Two peristaltic pumps side by side on a spraying drone share one lower housing, which must back up their tubes and close them off; 8,000 are needed a year. Below a mounting plate that spans x -27 to 22.5 and y ±41.7, the rotors turn about x 0, y ±20.5; their three rollers, 14 mm long and centred 13 mm under the plate, sweep a radius of 16.1 mm, and the rotors reach 24.3 mm down. Each tube, 9 mm outside and 6 mm inside, bends round the front of its rotor and leaves backward 14 mm to either side of the rotor's centre, and 2.9 mm screws rise into the plate's far side at (18, 0) and (-23, ±20.5). Leaked pesticide and motor torque up to 0.8 N m must be borne.

Pumping depends on one gap, between roller and race. The tube's two walls measure 3.0 mm together, and I want them squeezed by a fifth. So the race has a radius of 18.5 mm at roller height, which leaves 2.4 mm.

PA6-GF30 is stiff enough to hold that gap, and a mould repeats it. The race needs draft, but only 0.6 degrees, so the squeeze changes little along a roller. Its walls are about 2.5 mm at the sides and 3.7 mm or more between the pumps, but only about 2 mm beside the front hollow and, at the plate, between the two inner tube slots, and 1.7 mm or less outside the two outer ones. The chamfer round each race's mouth thins the rim to about 1.5 mm at the sides and 1.7 mm between the pumps. The floor is 2.5 mm, clear of the rotors.

Each race is a U with a wall behind it, in which slots for the tubes run up to the plate. The tubes are laid round the rotors first, and the shell is then pushed on from below. It doesn't slide on freely: on a roller a tube stands out to a radius of 25.1 mm, and the race begins at 18.65 mm. So the tubes must be pressed flat at the rollers with a blunt blade as the shell goes on. Even flat they reach 19.1 mm, and a square edge could catch and cut them; a 1 mm chamfer opens the mouth to 19.65 mm. Two rollers that face each other leave no room for the blade, so each rotor is first turned until one roller points away from the other pump.

The shell alone doesn't close the pumps off. Above each tube its slot stays open, 8.5 mm high and 10 to 11 mm wide, with the rollers about 14 mm behind. I ask the pump assembly's designer for a rubber plug of that size, but 0.5 mm higher so that tube and plate grip it, to be set over each tube before the shell goes on. It can be grooved only on the side toward the rear screw, to fit over the back wall's edge; on the other side the slot cuts into the race's side wall, and the plug must be plain. Its lip outside the wall must start 1 mm above the tube, to clear the hose clip there.

A leak runs out through a 4 mm drain hole in each race's floor, under the rotor. Without it pesticide would stand 8 mm deep round the rotors before it reached the slots, and spill on whoever opens the pump.

Between the two races the front is hollowed to a 3 mm flange. That avoids a thick lump which would sink, and lets the front screw be short. The rear screws run through full-height posts.

CAD program (build123d, mm):

```python
"""Pump shell. The two races; the tubes leave through slots in its back. The mounting plate's underside lies at z 131, and the shell hangs below it."""

import math
from build123d import *

CLEAR = {2.9: 3.4, 3: 3.4, 4: 4.5, 4.2: 4.5, 5: 5.5, 6: 6.6}  # ISO 273 clearance holes
DRAFT = 1
FINE_DRAFT = 0.6
SHUT_OFF = 4  # lean of the edges along which a mould's halves shut on each other
INSIDE_R = 1  # rounds the inside corners of thin mouldings
PUMP_PITCH = 41
PUMP_Z = 103
PUMP_PLATE_Z = 131
PUMP_BACK = -27
RACE_D = 37
PUMP_TUBE_D = 9
PUMP_TUBE_Z = 118
LEAD_IN = 1  # chamfer round the races' mouths
DRAIN_D = 4
PUMP_SCREWS = [(18, 0), (-23, PUMP_PITCH / 2), (-23, -PUMP_PITCH / 2)]
CUT = Mode.SUBTRACT
VALLEYS = -1
FRONT = Plane.YZ


def tan(degrees):
    return math.tan(math.radians(degrees))


def both(half):
    """Corners or places of the left side, followed by those of the right."""
    return [*half, *((p[0], -p[1], *p[2:]) for p in reversed(half) if p[1])]


def outline(corners, inset=0):
    """A closed wire through corners (x, y) or (x, y, radius). inset moves all sides inward, or lists an amount for each."""
    count, points = len(corners), [Vector(*c[:2]) for c in corners]
    insets = list(inset) if isinstance(inset, (list, tuple)) else [inset] * count
    hand = math.copysign(1, sum(points[k - 1].cross(points[k]).Z for k in range(count)))
    ways = [(points[(k + 1) % count] - points[k]).normalized() for k in range(count)]
    bends = []
    for k, corner in enumerate(corners):
        a, b = ways[k - 1], ways[k]
        turn = math.atan2(a.cross(b).Z, a.dot(b))
        at = points[k] + (b * insets[k - 1] - a * insets[k]) * (hand / math.sin(turn))
        if len(corner) < 3 or not corner[2]:
            bends.append([at])
            continue
        r = max(corner[2] - hand * math.copysign(1, turn) * (insets[k - 1] + insets[k]) / 2, 0.4)
        run = r * abs(math.tan(turn / 2))
        bends.append([at - a * run, at + (b - a).normalized() * (r / math.cos(turn / 2) - r), at + b * run])
    edges = []
    for k, bend in enumerate(bends):
        edges += [Edge.make_three_point_arc(*bend)] if len(bend) == 3 else []
        edges.append(Edge.make_line(bend[-1], bends[(k + 1) % count][0]))
    return Wire(edges)


def stack(corners, levels, plane=Plane.XY, mode=Mode.ADD):
    """Lofts an outline through levels (offset, inset)."""
    return loft([plane.offset(z) * Face(outline(corners, inset)) for z, inset in levels], ruled=True, mode=mode)


def pad(corners, start, end, plane=Plane.XY, draft=0, inset=0, mode=Mode.ADD):
    """Extrudes an outline from start to end; with draft it narrows toward the end."""
    if draft:
        lean = tan(draft) * abs(end - start)
        return stack(corners, [(start, inset), (end, [i + lean for i in inset] if isinstance(inset, list) else inset + lean)], plane, mode)
    return extrude(plane.offset(min(start, end)) * Face(outline(corners, inset)), abs(end - start), dir=plane.z_dir, mode=mode)


def rounds(places, d, start, end, plane=Plane.XY, draft=0):
    """Cylinders of diameter d at start; with draft they narrow toward the end."""
    long, way = abs(end - start), plane.z_dir * math.copysign(1, end - start)
    seats = [Plane(plane.from_local_coords((x, y, start)), x_dir=plane.x_dir, z_dir=way) for x, y in places]
    return Part([Solid.make_cone(d / 2, d / 2 - tan(draft) * long, long, s) if draft else Solid.make_cylinder(d / 2, long, s) for s in seats])


def boss(places, d, start, end, plane=Plane.XY, draft=0, mode=Mode.ADD):
    add(rounds(places, d, start, end, plane, draft), mode=mode)


def bore(places, d, start, end, plane=Plane.XY, draft=0):
    boss(places, d, start, end, plane, draft, CUT)


def creases(shape, kind=0):
    """The edges at which two faces meet at an angle: all of them, or with VALLEYS the inside corners alone."""
    normals = {}
    for face in shape.faces():
        for edge in face.edges().filter_by(lambda e: e.length > 1e-4):
            normals.setdefault(edge, []).append(face.normal_at(edge @ 0.5))
    return [edge for edge, pair in normals.items() if len(pair) == 2 and pair[0].get_angle(pair[1]) > 3 and kind * pair[0].cross(pair[1]).dot(edge % 0.5) >= 0]


TWINS = [(0, -PUMP_PITCH / 2), (0, PUMP_PITCH / 2)]
TUBE_ORBIT = (RACE_D - PUMP_TUBE_D) / 2


def pump_edge():
    return both([(22.5, PUMP_PITCH + 0.7, 21), (PUMP_BACK, PUMP_PITCH + 0.7, 5)])


def tube_slots(mode=Mode.ADD):
    r, top = PUMP_TUBE_D / 2, PUMP_PLATE_Z + 1
    sill, mouth = (r + 0.1 + (z - PUMP_TUBE_Z) * tan(SHUT_OFF) for z in (PUMP_TUBE_Z - r, top))
    slots = [[(y - sill, PUMP_TUBE_Z - r, 4.3), (y + sill, PUMP_TUBE_Z - r, 4.3), (y + mouth, top), (y - mouth, top)] for _, twin in TWINS for y in (twin - TUBE_ORBIT, twin + TUBE_ORBIT)]
    return [pad(slot, PUMP_BACK - 40, PUMP_BACK + 5, FRONT, mode=mode) for slot in slots]


def pump_race(y, grown=0, mode=Mode.ADD):
    r = RACE_D / 2 + 0.15
    return pad([(PUMP_BACK + 2.5, y - r), (r, y - r, r - 0.05), (r, y + r, r - 0.05), (PUMP_BACK + 2.5, y + r)], PUMP_PLATE_Z, PUMP_Z + 2.5 - grown, draft=FINE_DRAFT, inset=-grown, mode=mode)


with BuildPart() as part:
    pad(pump_edge(), PUMP_PLATE_Z, PUMP_Z, draft=FINE_DRAFT)
    chamfer(part.edges().group_by(Axis.Z)[0], 1.2)
    pad([(7, 0, 1), (30, -19), (30, 19)], PUMP_Z - 1, PUMP_PLATE_Z - 3, draft=DRAFT, mode=CUT)
    for _, y in TWINS:
        pump_race(y, mode=CUT)
    fillet(creases(part.part, VALLEYS), INSIDE_R)
    tube_slots(CUT)  # a rubber plug closes each one above its tube
    bore(TWINS, RACE_D + 0.3 + 2 * LEAD_IN, PUMP_PLATE_Z, PUMP_PLATE_Z - 2 * LEAD_IN, draft=45)  # leads the flattened tubes in
    bore(TWINS, DRAIN_D, PUMP_Z + 3, PUMP_Z, draft=FINE_DRAFT)  # lets a leak out
    boss(PUMP_SCREWS[1:], 6.4, PUMP_PLATE_Z, PUMP_Z + 1.5, draft=-FINE_DRAFT)
    bore(PUMP_SCREWS, CLEAR[2.9] + 0.4, PUMP_PLATE_Z, PUMP_Z, draft=FINE_DRAFT)

result = part.part
```
